A dining table stands on two end frames that lean 6° inward towards the top. One long member ties them together low down and takes the feet of two diagonal braces.

Heights are from the floor, lengths from the table's middle.
- The frames' inner faces are 1386 mm apart at a height of 220 mm, the member's centre height.
- Each frame has three level 10 mm dowels at 25 mm pitch across the table, standing out 32 mm. The frame's holes leave 1 mm free behind them, so that they can give way as the joint closes.
- A brace foot, 64 mm across the table and 24 mm along it, sits on top at 600 mm each side. Its two 4 mm wood screws are 42 mm apart and reach 17 mm deep.
- A push on the table puts 160 N along the member, and 105 N up at one brace foot and down at the other.
- Heated rooms; shoes will knock it.
- 100 a year.

The member is a plain walnut board, 80 × 22 mm, with the grain along its length. Its width lets the 64 mm brace foot sit with 8 mm to spare on each side, and leaves 10 mm of wood outside the outer dowel holes. The thickness takes 19 mm pilot holes without breaking through.

Bending is slight. The brace feet cause about 91 N at each end, acting over 93 mm, so 8.5 N·m on a section modulus of 6450 mm³ gives 1.3 MPa.

Both ends are sawn 6° off square, longer at the bottom, so that they close on the leaning frames. The dowel holes stay level, parallel to the board, and a jig drills them 32 mm deep. The long edges are rounded to 2 mm, which resists chipping by shoes.

The part in CadQuery (millimetres):

```python
"""Stretcher; the origin is at the board's centre, 220 mm above the floor."""

from math import cos, radians, tan
import cadquery as cq

HEIGHT = 740
TOP_T = 22
EDGE_R = 2
RIM = HEIGHT - TOP_T
BOX_L = 1410
RAIL_T = 22
RAIL_H = 88
BASE_T = 22
CLEAT_W = 32
WELL_L = BOX_L - 2 * RAIL_T
BASE_Z = RIM - RAIL_H - BASE_T
CLEAT_X = (WELL_L - CLEAT_W) / 2
SPLAY, LEG_T = 6, 25
TIE_D, TIE_L, TIE_IN = 10, 50, 18  # the trestles' dowels
STRETCHER_DOWELS = (-25, 0, 25)
BEARER_H = 20
STRETCHER_W, STRETCHER_T, STRETCHER_Z = 80, 22, 220
LEG_H = BASE_Z - BEARER_H
SOLE_X = CLEAT_X + LEG_H * tan(radians(SPLAY))
STRETCHER_X = SOLE_X - STRETCHER_Z * tan(radians(SPLAY)) - LEG_T / 2 / cos(radians(SPLAY))
TAB_X = 600
TAB_SCREWS = (-21, 21)
PILOT = {3: 2.1, 4: 2.8, 5: 3.5}
PILOT_L = 19

slant = STRETCHER_T / 2 * tan(radians(SPLAY))
piece = (
    cq.Workplane("XZ")
    .polyline([
        (-STRETCHER_X - slant, -STRETCHER_T / 2),
        (STRETCHER_X + slant, -STRETCHER_T / 2),
        (STRETCHER_X - slant, STRETCHER_T / 2),
        (-STRETCHER_X + slant, STRETCHER_T / 2),
    ])
    .close()
    .extrude(STRETCHER_W / 2, both=True)
    .edges("|X")
    .fillet(EDGE_R)
)

dowels = (
    cq.Workplane("YZ", origin=(STRETCHER_X, 0, 0))
    .pushPoints([(y, 0) for y in STRETCHER_DOWELS])
    .circle(TIE_D / 2)
    .extrude(TIE_L - TIE_IN, both=True)
)
piece = piece.cut(dowels).cut(dowels.mirror("YZ"))

result = (
    piece.faces(">Z")
    .workplane(origin=(0, 0, 0))
    .pushPoints([(x, y) for x in (-TAB_X, TAB_X) for y in TAB_SCREWS])
    .hole(PILOT[4], PILOT_L)
)
```
